A guitar pedal has three small knobs in a row on its side wall, 13 mm apart, and each needs a fixed mark above it to read its pointer against. Please design the piece that carries the marks. It should also dress the wall above the controls, which include a toggle 26.5 mm to the toe side of the middle knob.

The wall is die-cast aluminium, 3 mm thick, painted and flat, and can be drilled and tapped. The room on it is 70 × 10 mm, centred 8.2 mm to the toe side of the middle knob. Shoes and cables will brush past, and the marks must outlast that. 10,000 a year.

Printed marks would rub off, so these are cut into metal. Brass is easy to stamp and engrave and stands out against paint; lacquer keeps it bright.

The plate is 67 × 9 mm, inside the room given, and long enough to span the toggle and all three knobs. At 0.8 mm thick it stays flat between its screws and still takes a 0.2 mm engraving. Corners have a 1 mm radius, so that cables don't catch.

Three ticks, each 1.8 × 0.5 mm, stand 4.8 mm to one side of the plate's centre and 8.2 and 21.2 mm to the other. That puts one over each knob. They sit 2.3 mm below the centre line, nearer the pointers.

Two 2.9 mm holes, 58.4 mm apart, take M2.5 screws into the wall. They lie near the ends, clear of the ticks. Holes and outline are stamped in one stroke.

CAD program (OpenSCAD, mm):

```openscad
// Legend plate. Carries one index tick over each knob.

$fn = 96;

SIDES = [-1, 1];
KNOBS_AT = [for (k = [0:2]) 63.5 + 13 * k];
LEGEND_AT = 68.3;
LEGEND = [67, 9];
LEGEND_T = 0.8;
LEGEND_R = 1;
LEGEND_SCREWS = [for (side = SIDES) [side * 29.2, 0]];
LEGEND_HOLE = 2.9;
TICK_L = 1.8;
TICK_W = 0.5;
TICK_DEPTH = 0.2;
TICKS = [for (at = KNOBS_AT) [at - LEGEND_AT, -2.3]];

eps = 0.01;

// Slot along y with 45 degree walls, its mouth at z = 0
module tick() {
    hull()
        for (side = SIDES)
            translate([0, side * (TICK_L - TICK_W) / 2, -TICK_DEPTH])
                cylinder(h = TICK_DEPTH + eps, r1 = TICK_W / 2 - TICK_DEPTH, r2 = TICK_W / 2 + eps);
}

module plate() {
    difference() {
        linear_extrude(LEGEND_T)
            offset(r = LEGEND_R)
                offset(delta = -LEGEND_R)
                    square(LEGEND, center = true);

        for (at = LEGEND_SCREWS)
            translate([at[0], at[1], -eps])
                cylinder(h = LEGEND_T + 2 * eps, d = LEGEND_HOLE);

        for (at = TICKS)
            translate([at[0], at[1], LEGEND_T])
                tick();
    }
}

plate();
```
